Four small connectors hold the rear cover on a stacker's control box, two on each side. Please design one that fits all four places.

The box's front half and the cover are both 2 mm steel sheet. Their edges meet in a vertical seam with a 1 mm gap, and their outsides are flush. Each half has an M4 nut in its sheet, 11 mm from the edge of the front half and 10 mm from the edge of the cover, at the same height, so the pair is 22 mm apart. Screws go in from outside.

The cover weighs about 4 kg with its display. Allow for five times its weight from bumps, which is some 50 N for each connector. It comes off whenever the electronics need attention, and people brush past the box. We need 480 a year.

A flat plate across the seam, with one screw into each half, is all this takes. It has no left or right, so it fits every place.

Strength hardly matters at 50 N. I choose 3 mm so that the plate stays flat when the screws pull two slightly uneven sheets against it, and thereby lines them up. At 40 mm long and 34 mm high it bears on a good strip of both halves and keeps them from twisting at the seam. The two holes are Ø4.5, 22 mm apart, which gives the M4 screws a little play.

It is unscrewed often, and paint would chip under the screw heads. Stainless steel 304 can stay bare. The blanks are laser cut with 4 mm corners, then tumbled, so no sharp edge stands out from the box.

CAD program (FreeCAD, mm):

```python
"""Cover strap."""

import FreeCAD as App
import Part
from FreeCAD import Vector

SIDES = (-1, 1)
STRAP = (40, 34, 3)
STRAP_PITCH = 22


def flat_bar(u0, u1, v0, v1, thickness, *drillings, r=0):
    """A rectangular plate on z = 0; each drilling is a diameter and its centres."""
    part = Part.makeBox(u1 - u0, v1 - v0, thickness, Vector(u0, v0, 0))
    if r:
        part = part.makeFillet(r, [e for e in part.Edges if e.BoundBox.ZLength > thickness / 2])
    for d, centres in drillings:
        for u, v in centres:
            part = part.cut(Part.makeCylinder(d / 2, thickness + 2, Vector(u, v, -1)))
    return part


w, h, t = STRAP

result = flat_bar(-w / 2, w / 2, -h / 2, h / 2, t, (4.5, [(s * STRAP_PITCH / 2, 0) for s in SIDES]), r=4)
Part.show(result)
```
